- At a robot's shoulder joints a rubber lip, fixed on one casting, rubs on the end face of the next. The casting is soft aluminium and would wear, so the lip needs a surface of its own.
- Datum: the joint's axis and the turning casting's end face.
- The lip touches at about 83.5 mm radius and presses along the axis. It is set for a gap of 0.5 mm between the castings.
- Recess in the end face: 168.7 mm across, 1.21 mm deep, open inward to a 162 mm bore.
- At one of the two joints, a part 161.9 mm across passes through that bore at assembly.
- Up to 85 degrees a second, back and forth, for years.
- Massage oil, sweat, disinfectant, dust (IP54).
- Two per arm, 600 a year.

Rubbing speed is low, 1.48 rad/s × 0.0835 m = 0.12 m/s, but the lip goes over the same place for years, and grit sticks to oil. So the surface has to be hard, smooth and free of rust. Hard-rolled 301 stainless strip is all three once polished, and needs no hardening or plating.

A flat ring is enough: cut by laser and bonded into the recess. At 1.21 mm thick it lies flush, so the 0.5 mm gap, and with it the lip's pressure, stays right.

It is 168.5 mm across, with 0.1 mm of play all round for the bond. The bore is 162.5 mm, which lets the 161.9 mm part pass at assembly. That leaves a track 3 mm wide, from 81.25 to 84.25 mm radius, and the lip runs inside both edges, where a burr would cut it.

The part in OpenSCAD (millimetres):

```openscad
// Seal track 32. The hard, smooth ring on which a seam's lip runs.

$fn = 360;

TRACK_SHEET = 1.21;
TRACK_WIDTH = 3;

seal_d = 165;
track_d = seal_d + 3.5;

eps = 0.01;

module ring(bore, d, z0, z1) {
    translate([0, 0, z0])
        difference() {
            cylinder(d = d, h = z1 - z0);
            translate([0, 0, -eps])
                cylinder(d = bore, h = z1 - z0 + 2 * eps);
        }
}

ring(track_d - 2 * TRACK_WIDTH, track_d, 0, TRACK_SHEET);
```
